This part is the chamber side of a clean bench's hollow left wall. Heights are from the floor, depths forward from the back; millimetres.

- Outer sheet: 80 away, closing back and front. Its foot covers 42 of the 80.
- Height 650 to 1,584; foot 725 deep; front leans back 6.5°.
- Sash guide: 11.3 wide, 15.5 deep, starting 6.3 behind the front, flush with the chamber.
- Exhaust: low, above small spills on the worktop at 712, into a duct 584 long and 131 high, centred at depth 365, open below. Paint can't reach all of the duct.
- Behind the duct, keep fingers out of the foot but let it breathe.
- Window: 375 square, centred at depth 310, height 972.
- Rear liner: M4 screws at depth 7.5, heights 718, 940, 1,162.
- Weight's M6 transit screw: depth 564, height 1,411.
- Three worktop beams end here; 300 N at worst.
- Ethanol, UV; 400 a year.

Galvanised DX51D, 1.2 mm thick, is chosen because the back of this sheet forms one side of the exhaust duct, where powder coat doesn't reach everywhere. The zinc protects what the paint misses, except at the welds, whose heat burns it off. The three worktop beams are welded on opposite the duct, so the backs of those welds and the duct's own seams must be brushed with zinc-rich paint from below, after coating. The sheet is laser cut, folded, welded into the wall and then coated.

**Front edge.** It steps 15.5 mm into the wall and then runs 17.6 mm forward to the post. That pocket holds the sash guide flush, so the guide takes no width from the chamber.

**Exhaust.** 58 upright slots, 4 x 40 mm at 10 mm pitch, start 19 mm above the worktop, so a small spill stays out. They span 574 mm, inside the 584 mm duct, and are too narrow for a finger.

**Foot.** Behind the duct a flange reaches toward the outer sheet's 42 mm foot and leaves a 10 mm vent.

**Fixings.** Three M4 clinch nuts take the liner's screws, as 1.2 mm is too thin to tap. The sheet ends 1.2 mm short of the bench's back, inside the outer sheet, so the nuts' holes at depth 7.5 lie 6.3 mm from its back edge, 0.6 mm less than the usual minimum of 6.9 mm. Left free, that edge could bulge and stand off the outer sheet, so the nuts are pressed in with a steel stop held against the edge beside them. An 8 mm hole passes the M6 transit screw with 1 mm to spare all round.

CAD program (build123d, mm):

```python
"""Inner skin left. z is the height from the floor; the bench's back lies on y = 0 and depths run toward -y.
x = 0 is the middle of the bench, so the chamber lies on this sheet's +x side."""

from math import cos, radians, tan
from build123d import *

UP, DOWN, RIGHT, LEFT, FRONT, BACK = (0, 0, 0), (180, 0, 0), (0, 90, 0), (0, -90, 0), (90, 0, 0), (-90, 0, 0)
SIDES = {"left": -1, "right": 1}
INWARD = {-1: RIGHT, 1: LEFT}
T, BRACKET_T = 1.2, 2  # sheet; the inside radius of every bend is one thickness
HALF, POST, DEPTH, BASE, TOP, LEAN = 495.5, 80, 725, 650, 1585, 6.5
INNER, EAVE = HALF - POST, TOP - T
FACE = Location((0, -DEPTH, BASE), (-LEAN, 0, 0))  # the leaning front: x across, y into the cabinet, z up the posts
WINDOW = 375
WINDOW_Y = -310
WINDOW_Z = 972
LINER_Y = -16
LINER_GAP = 1
WALL_FOOT = 42
WALL_VENT = 10
SLOT_W = 4
SLOT_L = 40
SLOT_PITCH = 10
SLOT_Z = 751
WALL_SLOTS = 58
WALL_SLOTS_Y = -365
DUCT_L = 584
CEILING = 1210
CHAMBER = 30
SHELF = CEILING + CHAMBER
PANEL_N = 24
PANEL_LOW = 547
PANEL_HIGH = 912
GLASS_T = 5
GLASS_N = 10.5
STROKE = 330
GUIDE_N = 6.3
GUIDE_W = 11.3
GUIDE_D = 15.5
HANDLE_X = 288
HANDLE_S = 128.5
HANDLE_PITCH = 64
HANGER_S = 522
HANGER_H = 44
HANGER_HOLES = (310, 392)
ROPE_N = -5
WASHER_T = 1
HANGER_FRONT = ROPE_N - BRACKET_T / 2
WEIGHT_TOP = 1451
SHAFT = 50
TRANSIT_DROP = 40
TRANSIT_HOLE = 8
PULLEY_R = 32
PULLEY_S = 900
ROPE_X = INNER + T + SHAFT / 2
COVER_LOW = 492
HINGE_X = 455
HINGE_T = 4
HINGE_HOLES = 12
LUG_X = 470
LUG_N = -26
LIGHT_X = 295
LIGHT_N = -26
FILTER = (780, 560)
FILTER_H = 69
FILTER_RIM = 18
FILTER_Y = -330
SQUEEZED = 5.3
FILTER_Z = SHELF + T + SQUEEZED
CLAMP_Z = FILTER_Z + FILTER_H + SQUEEZED
CLAMP_T = 3
CLAMP_X = 403.5
HOOD_X, HOOD_Y = ((size - FILTER_RIM) / 2 for size in FILTER)  # its walls stand over the middle of the gasket
HOOD_Z = CLAMP_Z + CLAMP_T
HOOD_H = 125
SKIRT = 25
SLOPE = 32
DECK, DECK_X = HOOD_Z + HOOD_H, HOOD_X - (HOOD_H - T - SKIRT) / tan(radians(SLOPE))
MOUNT_GRID = 320
UV_Y = -36
UV_L = 591
TRAY_SIZE = (260, 150)
TRAY_H = 12
INLET_PITCH = 60


def front_y(z, n=0):
    """The y of the plane n behind the posts' faces, at height z."""
    return -DEPTH + (z - BASE) * tan(radians(LEAN)) + n / cos(radians(LEAN))


def on_face(x, n, s, turn=UP):
    return FACE * Location((x, n, s), turn)


def on_slope(x, y):
    """On the right flank of the plenum's hood."""
    return Location((DECK_X, y, DECK - T), (0, SLOPE, 0)) * Pos((x - DECK_X) / cos(radians(SLOPE)), 0, T)


def behind(places, grip):
    """The places of the nuts on the far side of what screws at these places clamp."""
    return [at * Location((0, 0, -grip), DOWN) for at in places]


def both(table):
    return table[-1] + table[1]


TRAY = Plane((INNER - TRAY_H, -320, 1490), (0, -1, 0), (-1, 0, 0)).location
SENSOR = TRAY * Location((80, 10, 0))
OUTLET = Plane((INNER, -75, 867), (0, -1, 0), (-1, 0, 0)).location  # NEMA 5-15R
INLET = Plane((HALF - POST / 2, 0, 689), (-1, 0, 0), (0, 1, 0)).location  # IEC 60320 C14
BALLAST = Plane((INNER, -48, 1500), (0, 0, 1), (-1, 0, 0)).location
HINGE_AXIS = Vector(0, front_y(TOP), TOP + HINGE_T)
PULLEYS = {s: on_face(s * ROPE_X, ROPE_N + PULLEY_R, PULLEY_S, INWARD[s]) for s in (-1, 1)}
WEIGHT_Y = PULLEYS[1].position.Y + PULLEY_R
HOLDERS = [Location((s * UV_L / 2, UV_Y, SHELF), (0, 0, 90 - 90 * s)) for s in (-1, 1)]
PILLARS = [Location((s * CLAMP_X, FILTER_Y + y, SHELF), DOWN) for s in (-1, 1) for y in (-215, -72, 72, 215)]
COVER_SCREWS = [on_face(s * LUG_X, LUG_N, COVER_LOW, DOWN) for s in (-1, 1)]
LINER_TOP, LINER_LOW = ([Location((x, LINER_Y, z), BACK) for x in (-381, -127, 127, 381)] for z in (1219.5, 658))
LINER_SIDE = {s: [Location((s * (INNER - LINER_GAP - T), -7.5, z), INWARD[s]) for z in (718, 940, 1162)] for s in (-1, 1)}
ROOF_SIDE = {s: [Location((s * 445, y, TOP)) for y in (-30, -250, -470)] for s in (-1, 1)}
ROOF_FRONT = [Location((x, front_y(EAVE, PANEL_N) + 16, TOP)) for x in (-390, 0, 390)]
PANEL_TOP, PANEL_FOOT = ([on_face(x, PANEL_N, s, FRONT) for x in (-390, -130, 130, 390)] for s in (PANEL_HIGH - 9, PANEL_LOW + 8))
WALL_LEAF, COVER_LEAF = ({s: [Location((s * HINGE_X + i * HINGE_HOLES, HINGE_AXIS.Y + j * HINGE_HOLES, TOP + HINGE_T)) for i in (-1, 1)]
                          for s in (-1, 1)} for j in (1, -1))
PULLEY_SCREWS = {s: [on_face(s * 463, 0, PULLEY_S + k, FRONT) for k in (-12, 12)] for s in (-1, 1)}
BUFFERS, BUFFER_SEAT = [on_face(s * 425, 0, HANGER_S + HANGER_H / 2 + STROKE + 9.4, FRONT) for s in (-1, 1)], 2.8
ROPE_EYES = [on_face(s * ROPE_X, HANGER_FRONT, HANGER_S, FRONT) for s in (-1, 1)]
SCREWS = {  # M4 x 8, by what they fix; their seats are masked from the paint, so they earth the panels too
    "Liner": LINER_TOP + LINER_LOW + both(LINER_SIDE),
    "Roof": both(ROOF_SIDE) + ROOF_FRONT,
    "Service panel": PANEL_TOP + PANEL_FOOT,
    "Pulley bracket": both(PULLEY_SCREWS),
    "Sash buffer": [at * Pos(0, 0, BUFFER_SEAT) for at in BUFFERS],
    "Diffuser": [at * Pos(0, 0, CHAMBER + T) for at in PILLARS],
    "Inlet plate": [INLET * Location((i * INLET_PITCH / 2, j * INLET_PITCH / 2, T)) for i in (-1, 1) for j in (-1, 1)],
    "Tray": [TRAY * Location((i * (TRAY_SIZE[0] / 2 + 10), j * 55, T - TRAY_H)) for i in (-1, 1) for j in (-1, 1)],
    "Lamp holder": [at * Location((20, 0, -3), DOWN) for at in HOLDERS],
    "Outlet": [OUTLET * Location((0, j * 40, 3)) for j in (-1, 1)],
    "Ballast": [BALLAST * Location((i * 68, 0, 3)) for i in (-1, 1)],
    "Pressure sensor": [SENSOR * Location((i * 26, 0, 3)) for i in (-1, 1)],
    "Work light": [on_face(i * LIGHT_X, LIGHT_N, COVER_LOW, DOWN) for i in (-1, 1)],
}
HANDLE_SCREWS, HANGER_SCREWS = ([on_face(i * x, GLASS_N + GLASS_T + WASHER_T, s, BACK) for i in (-1, 1) for x in xs] for xs, s in (
    ((HANDLE_X - HANDLE_PITCH / 2, HANDLE_X + HANDLE_PITCH / 2), HANDLE_S), (HANGER_HOLES, HANGER_S)))
MOUNTS = [Location((i * MOUNT_GRID / 2, FILTER_Y + j * MOUNT_GRID / 2, DECK)) for i in (-1, 1) for j in (-1, 1)]
TAPS = [on_slope(310, -450), Location((CLAMP_X, -470, SHELF + T))]  # pressure over and under the filter
NUTS = {  # M4 clinch nuts, by the sheet that they are pressed into
    **{f"Outer skin {name}-1": behind(ROOF_SIDE[s] + SCREWS["Inlet plate"] * (s > 0), 2 * T) + behind(WALL_LEAF[s], HINGE_T + 2 * T)
       + behind([BUFFERS[s > 0]], T) for name, s in SIDES.items()},
    "Inner skin left-1": behind(LINER_SIDE[-1], LINER_GAP + 2 * T),
    "Inner skin right-1": behind(LINER_SIDE[1], LINER_GAP + 2 * T) + behind(SCREWS["Tray"], 2 * T) + behind(SCREWS["Outlet"] + SCREWS["Ballast"], 3 + T),
    "Shelf-1": behind(LINER_TOP + PANEL_FOOT, 2 * T) + behind(SCREWS["Lamp holder"], 3 + T) + behind(PILLARS + TAPS[1:], T),
    "Cover-1": behind(COVER_SCREWS, T),
    "Head rail-1": behind(ROOF_FRONT + PANEL_TOP, 2 * T),
    "Worktop-1": behind(LINER_LOW, 2 * T),
    "Plenum hood-1": behind(MOUNTS + TAPS[:1], T),
    "Tray-1": behind(SCREWS["Pressure sensor"], 3 + T),
    **{f"Stay arm {name}-1": behind(COVER_LEAF[s], HINGE_T + T + BRACKET_T) for name, s in SIDES.items()},
    **{f"Pulley bracket-{k}": behind(PULLEY_SCREWS[s], T + BRACKET_T) for k, s in ((1, -1), (2, 1))},
    **{f"Hanger-{k + 1}": behind(HANGER_SCREWS[2 * k:2 * k + 2], GLASS_T + 2 * WASHER_T + BRACKET_T) + behind([ROPE_EYES[k]], BRACKET_T)
       for k in (0, 1)},
}
EARTHS = [Location((INNER, y, z), LEFT) for y, z in ((-140, 1460), (-105, 1460), (-345, 1360), (-500, 1470))]  # supply, outlet, blower, cover
GROMMETS = {"Inner skin right-1": [Location((INNER, -95, 1370), LEFT)], "Head rail-1": [on_face(x, PANEL_N + T, 925, FRONT) for x in (240, 280)]}
CLINCH_M4 = 5.4
GROMMET_HOLE = 16


def sheet(plane, outline, flanges, t=T):
    """Base flange with edge flanges. The outline runs anticlockwise and the metal rises t above the plane.
    flanges = {edge: [(angle, length), ...]}: a positive angle folds up; sizes run to the sharp corners of the underside."""
    def setback(legs):
        return (2 * t if legs[0][0] > 0 else t) * tan(radians(abs(legs[0][0]) / 2)) if legs else 0

    points, flat = [Vector(p) for p in outline], []
    for i, p in enumerate(points):
        u, v = (p - points[i - 1]).normalized(), (points[(i + 1) % len(points)] - p).normalized()
        flat.append(p + (v * setback(flanges.get((i - 1) % len(points))) - u * setback(flanges.get(i))) / u.cross(v).Z)
    with BuildPart() as folded:
        with BuildSketch(plane):
            Polygon(*flat, align=None)
        extrude(amount=t)
        for i, legs in flanges.items():
            a, b = flat[i], flat[(i + 1) % len(flat)]
            at = plane.location * Plane((a + b) / 2, b - a, (b - a).cross(Vector(0, 0, 1))).location
            with BuildSketch(mode=Mode.PRIVATE) as section:
                Rectangle((b - a).length, t, align=(Align.CENTER, Align.MIN))
            for k, (angle, length) in enumerate(legs):
                pivot = Pos(0, 2 * t if angle > 0 else -t)
                revolve(at * section.sketch, Axis((at * pivot).position, at.x_axis.direction * -angle), abs(angle))
                at = at * pivot * Rot(-angle, 0, 0) * pivot.inverse()
                straight = length - setback(legs[k:]) - setback(legs[k + 1:])
                extrude(at * section.sketch, straight)
                at = at * Pos(0, 0, straight)
    return folded.part


def holes(d, places, reach=8):
    """Round holes through the wall at each place."""
    with Locations(*places):
        Cylinder(d / 2, 2 * reach, mode=Mode.SUBTRACT)


def opening(place, width, height, radius=2, reach=3):
    with BuildSketch(place) as shape:
        RectangleRounded(width, height, radius)
    extrude(shape.sketch, reach, both=True, mode=Mode.SUBTRACT)


def slots(place, counts, pitch, length=SLOT_L, width=SLOT_W):
    """A field of slots that lie along the place's x."""
    with BuildSketch(mode=Mode.PRIVATE) as slot:
        SlotOverall(length, width)
    with Locations(place):
        with GridLocations(*pitch, *counts):
            add(Solid.extrude(slot.face().moved(Pos(0, 0, -3)), (0, 0, 6)), mode=Mode.SUBTRACT)


side = -1

seat = GUIDE_N + GUIDE_W + T  # the front edge is folded round the sash guide and welded to the post
foot = WALL_SLOTS_Y + DUCT_L / 2 + 2 * T  # behind the duct a foot flange shuts the wall against fingers, but for a vent
outline = [(front_y(BASE, seat), BASE), (foot - T, BASE), (foot - T, BASE + 4 * T), (foot, BASE + 4 * T), (foot, BASE + T), (-T, BASE + T),
           (-T, EAVE), (front_y(EAVE, seat + 8), EAVE), (front_y(EAVE - 4, seat), EAVE - 4)]
name = f"Inner skin {'right' if side > 0 else 'left'}-1"
with BuildPart() as skin:
    add(sheet(Plane.YZ.offset(-INNER - T), outline, {4: [(-90, POST - WALL_FOOT - WALL_VENT - T)], 8: [(-90, GUIDE_D), (90, seat - T)]}))
    if side > 0:
        mirror(about=Plane.YZ, mode=Mode.REPLACE)
        opening(OUTLET, 50, 50)
        holes(GROMMET_HOLE, GROMMETS[name])
        holes(4, EARTHS)
    opening(Location((side * INNER, WINDOW_Y, WINDOW_Z), RIGHT), WINDOW, WINDOW, T)
    slots(Location((side * INNER, WALL_SLOTS_Y, SLOT_Z), RIGHT), (1, WALL_SLOTS), (0, SLOT_PITCH))
    holes(CLINCH_M4, NUTS[name])  # 6.3 from the back edge: a stop holds it against bulging while the nuts are pressed in
    holes(TRANSIT_HOLE, [Location((side * INNER, WEIGHT_Y, WEIGHT_TOP - TRANSIT_DROP), RIGHT)])

result = skin.part
```
